- Lower half of an actuator's electronics housing, IP54.
- Origin: the valve's stem axis; heights from the gear base's underside.
- Gearbox deck below: at 35, ends at x −116.
- Lid above: rim at 52, x −138 to −45, y ±32. From x −119 inward the room is sealed, and the lid has a tongue 1.1 mm thick and 1 mm high round it. The outer room gets wet and must drain.
- Circuit board: underside at 55. Screws of 3.5 mm rise from the deck through tray and board into the lid, at x −109 and −55, y ±24.
- Motor on the deck: 35 mm across, at (−81.8, −8.8). Its 2.6 mm lead, folded up during fitting, leaves toward +x at 44. It rises through an 8 mm board notch at x −71, y −28.5, and must stay out of the seam.
- Release pin: 4.9 mm, sliding, at (−87.2, 11.5).
- Two end hoods: 25 and 24 mm wide, at y 16.5 and −15, undersides at 43.
- 3,000 a year.

The tray has to seal against the deck below and the lid above, and still let the motor through. I mould it in PC-ABS, since grooves, posts and wire guides then come out of the mould finished.

The sealed room's walls are 3.4 mm thick because the rim holds a 1.5 mm groove, which leaves about 1 mm on each side. The lid's tongue presses a 2 mm sponge cord in it by 30%. A second groove, under the floor, seals on the deck. A bulkhead parts off the wet end, where walls are 2.4 mm. That end overhangs the deck, so water can fall free from a hole in its floor. The hole is 6 mm across: surface tension could hold 10 mm of water over a 3 mm one, and the room spills at the hoods with only 8 mm over the hole's lower end. The 6 mm hole holds back 5 mm at most, about half of it within the floor's own thickness.

Four posts rise to 55 and carry the board, and the screws pass through them. Webs tie them to the side walls.

The motor's opening is 35.6 mm, with an 8 mm bay for the folded lead. A rib with a narrowing slot then grips the lead, and a guard standing in the board's notch keeps it out of the seam.

The hoods' gaps lean 3°, so that the mould's halves can shut on each other there.

The part in FreeCAD (millimetres):

```python
"""Module tray. From its rim down, with z = 0 at the rim, 52 above the gear base's underside; the motor stands through its floor, the board lies on its posts."""

import math
import FreeCAD as App
import Part
from FreeCAD import Vector


def tan(degrees):
    return math.tan(math.radians(degrees))


def polar(radius, degrees, centre=(0, 0)):
    return centre[0] + radius * math.cos(math.radians(degrees)), centre[1] + radius * math.sin(math.radians(degrees))


DRAFT = 1.5
SHELL = 2.4
DECK_X = -116
DECK_TOP = 35
INSIDE_R = SHELL / 2  # inside the tray, where walls and floor meet
SKIRT = 1
SPONGE_W = 1.3
SPONGE_GAP = 1.4
TONGUE_H = 1
MODULE = 0.8
PINION = 16
WHEEL = 50
OUTPUT = 72
FIRST_MODULE = 0.5
MOTOR_PINION = 17
FIRST_WHEEL = 67
TRAIN_ANGLE = 172.5
MOTOR_ANGLE = 285
THIRD_AT = polar(MODULE * (OUTPUT + PINION) / 2, TRAIN_ANGLE)
SECOND_AT = polar(MODULE * (WHEEL + PINION) / 2, TRAIN_ANGLE, THIRD_AT)
FIRST_AT = polar(MODULE * (WHEEL + PINION) / 2, TRAIN_ANGLE, SECOND_AT)
MOTOR_AT = polar(FIRST_MODULE * (FIRST_WHEEL + MOTOR_PINION) / 2, MOTOR_ANGLE, FIRST_AT)
PIN_D = 4.9
MOTOR_D = 35
MODULE_X = (-138, -45)
MODULE_Y = 32
TRAY_TOP = 52
MODULE_SCREWS = [(x, y) for x in (-109, -55) for y in (-24, 24)]
POST_D = 7.5
SCREW_HOLE = 3.9
BULKHEAD_X, TRAY_WALL, DECK_CORD_IN = -119, 3.4, 2.6  # the bulkhead parts the sealed room from the drained one that holds the hoods
HOOD_Z = 43
SHUT_OFF = 3  # the lean of the hoods' gaps in the tray, where the mould's halves shut on each other
CABLE_HOOD, SERVICE_HOOD = (16.5, 25, 9, 81.5), (-15, 24, 7, 75)  # middle, width, standing out, top
BOARD_Z = 55
LEAD_NOTCH = (-71, 8, 5)
LEAD_Z, LEAD_RELIEF_D = 44, 8  # where the lead leaves the motor, toward +x, and its way through the tray's floor
HOLDER_AT, HOLDER_SIZE, HOLDER_SLOT, HOLDER_TOP = (-59, -16), (7, 2), 2.4, 50  # on the tray's floor; the lead is 2.6 across
GUARD_W, GUARD_Y, GUARD_TOP = 7, (-29.2, -27.7), 60  # stands in the board's notch
LEAD_AT = polar(MOTOR_D / 2, 0, MOTOR_AT)


def outline(points, z=0):
    """A closed wire through the corners (x, y), or (x, y, radius) where one is rounded."""
    corners = []
    for i, (x, y, *radius) in enumerate(points):
        corner = Vector(x, y, z)
        if not radius:
            corners.append((corner, None, corner))
            continue
        r = radius[0]
        last, following = points[i - 1], points[(i + 1) % len(points)]
        back = (Vector(last[0], last[1], z) - corner).normalize()
        ahead = (Vector(following[0], following[1], z) - corner).normalize()
        half = back.getAngle(ahead) / 2
        middle = corner + (back + ahead).normalize() * (r / math.sin(half) - r)
        reach = r / math.tan(half)
        corners.append((corner + back * reach, middle, corner + ahead * reach))
    edges = []
    for i, (start, middle, end) in enumerate(corners):
        edges.append(Part.LineSegment(corners[i - 1][2], start).toShape())
        if middle is not None:
            edges.append(Part.Arc(start, middle, end).toShape())
    return Part.Wire(edges)


def post(d, root, tip, draft):
    """A drafted pin about z, d across at its tip."""
    height = abs(tip - root)
    return Part.makeCone(d / 2 + height * tan(draft), d / 2, height, Vector(0, 0, root), Vector(0, 0, tip - root))


def slab(plan, z=0):
    """The outline of a plan (x0, x1, y, radius), which reaches from -y to y."""
    x0, x1, y, radius = plan
    return outline([(x0, y, radius), (x1, y, radius), (x1, -y, radius), (x0, -y, radius)], z)


def inset(plan, by, corner=1.6):
    """A plan made smaller all round; its corners keep a radius."""
    x0, x1, y, radius = plan
    return x0 + by, x1 - by, y - by, max(radius - by, corner)


def drafted(plan, root, tip, edge=0, draft=DRAFT):
    """A plan drawn from height root to height tip, narrowing, with the far edge rounded."""
    far = inset(plan, abs(tip - root) * tan(draft), 0)
    solid = Part.makeLoft([slab(plan, root), slab(far, tip)], True, True)
    if edge:
        solid = solid.makeFillet(edge, [e for e in solid.Edges if abs(e.CenterOfMass.z - tip) < 1e-4])
    return solid


def web(width, y0, y1, root, tip, draft):
    """A drafted wall on x = 0, from y0 to y1."""
    plan = (-width / 2, width / 2, abs(y1 - y0) / 2, 1)
    return drafted(plan, root, tip, draft=draft).translated(Vector(0, (y0 + y1) / 2, 0))


SEALED_X, PORCH_X, ON_DECK_X = (BULKHEAD_X, MODULE_X[1]), (MODULE_X[0], BULKHEAD_X + SHELL), (DECK_X, MODULE_X[1])


def module_plan(by=0, ends=MODULE_X):
    return inset((ends[0], ends[1], MODULE_Y, 3.5), by)


def band(ends, by, width, height):
    """A closed strip that stands on z = 0, set in by so much from the module's outline between these ends."""
    outer, inner = [Part.Face(slab(module_plan(d, ends))).extrude(Vector(0, 0, height)) for d in (by, by + width)]
    return outer.cut(inner)


def tray_notch(hood):
    """The gap that a hood takes in the tray's end wall; it narrows down to the sill."""
    y, width, *_ = hood
    plan = (MODULE_X[0] - 5, MODULE_X[0] + 8, width / 2 + 0.55, 1)
    return drafted(plan, 0, HOOD_Z - TRAY_TOP, draft=SHUT_OFF).translated(Vector(0, y, 0))


def tray_rooms():
    return [drafted(module_plan(wall, ends), 0, DECK_TOP - TRAY_TOP + wall, INSIDE_R, draft=1) for wall, ends in ((TRAY_WALL, SEALED_X), (SHELL, PORCH_X))]


def lead_holder(floor):
    """A rib with a flared slot that grips the motor's lead."""
    (width, thick), top, seat, r = HOLDER_SIZE, HOLDER_TOP - TRAY_TOP, LEAD_Z - TRAY_TOP, HOLDER_SLOT / 2
    holder = drafted((-width / 2, width / 2, thick / 2, 0.5), floor + 1, top, draft=0.6)
    side = [(r - 0.1, seat - r, 0.9), (r + 0.1, top - 1.5), (r + 0.9, top)]
    profile = outline(side + [(-x, *rest) for x, *rest in reversed(side)], -thick)
    slot = Part.Face(profile).extrude(Vector(0, 0, 2 * thick))
    return holder.cut(slot.rotated(Vector(0, 0, 0), Vector(1, 0, 0), 90))


floor = DECK_TOP - TRAY_TOP


def hole(radius, at):
    """A drill through the tray's floor."""
    return Part.makeCylinder(radius, 2 - floor, Vector(at[0], at[1], floor - 1))


tray = drafted(module_plan(), 0, floor, edge=1.2)
for room in tray_rooms():
    tray = tray.cut(room)
for hood in (CABLE_HOOD, SERVICE_HOOD):
    tray = tray.cut(tray_notch(hood))
for x, y in MODULE_SCREWS:
    tray = tray.fuse(web(6, y, math.copysign(MODULE_Y - 2, y), floor + 1, -3, 0.6).translated(Vector(x, 0, 0)))
tray = tray.removeSplitter()
tray = tray.cut(band(SEALED_X, SKIRT, SPONGE_W + 0.2, SPONGE_GAP + TONGUE_H).translated(Vector(0, 0, -SPONGE_GAP - TONGUE_H)))
tray = tray.cut(band(ON_DECK_X, DECK_CORD_IN, SPONGE_W + 0.2, SPONGE_GAP).translated(Vector(0, 0, floor)))
tray = tray.cut(hole(3, (BULKHEAD_X - 8, 0)))  # the drain, wide enough that surface tension can't hold the water up to the hoods' sills
for x, y in MODULE_SCREWS:
    tray = tray.fuse(post(POST_D, floor + 2, BOARD_Z - TRAY_TOP, 0.6).translated(Vector(x, y, 0)))
    tray = tray.cut(post(SCREW_HOLE, BOARD_Z - TRAY_TOP, floor, 0.5).translated(Vector(x, y, 0)))
tray = tray.cut(hole(MOTOR_D / 2 + 0.3, MOTOR_AT))
tray = tray.cut(hole(LEAD_RELIEF_D / 2, LEAD_AT))  # passes over the motor's lead, which is folded up meanwhile
tray = tray.fuse(lead_holder(floor).translated(Vector(HOLDER_AT[0], HOLDER_AT[1], 0)))
# keeps the lead out of the seam as the lid goes on
guard = drafted((-GUARD_W / 2, GUARD_W / 2, (GUARD_Y[1] - GUARD_Y[0]) / 2, 0.5), floor + 2, GUARD_TOP - TRAY_TOP, draft=0.55)
tray = tray.fuse(guard.translated(Vector(LEAD_NOTCH[0], sum(GUARD_Y) / 2, 0)))
tray = tray.cut(hole(PIN_D / 2 + 1.5, FIRST_AT))

result = tray.removeSplitter()
Part.show(result)
```
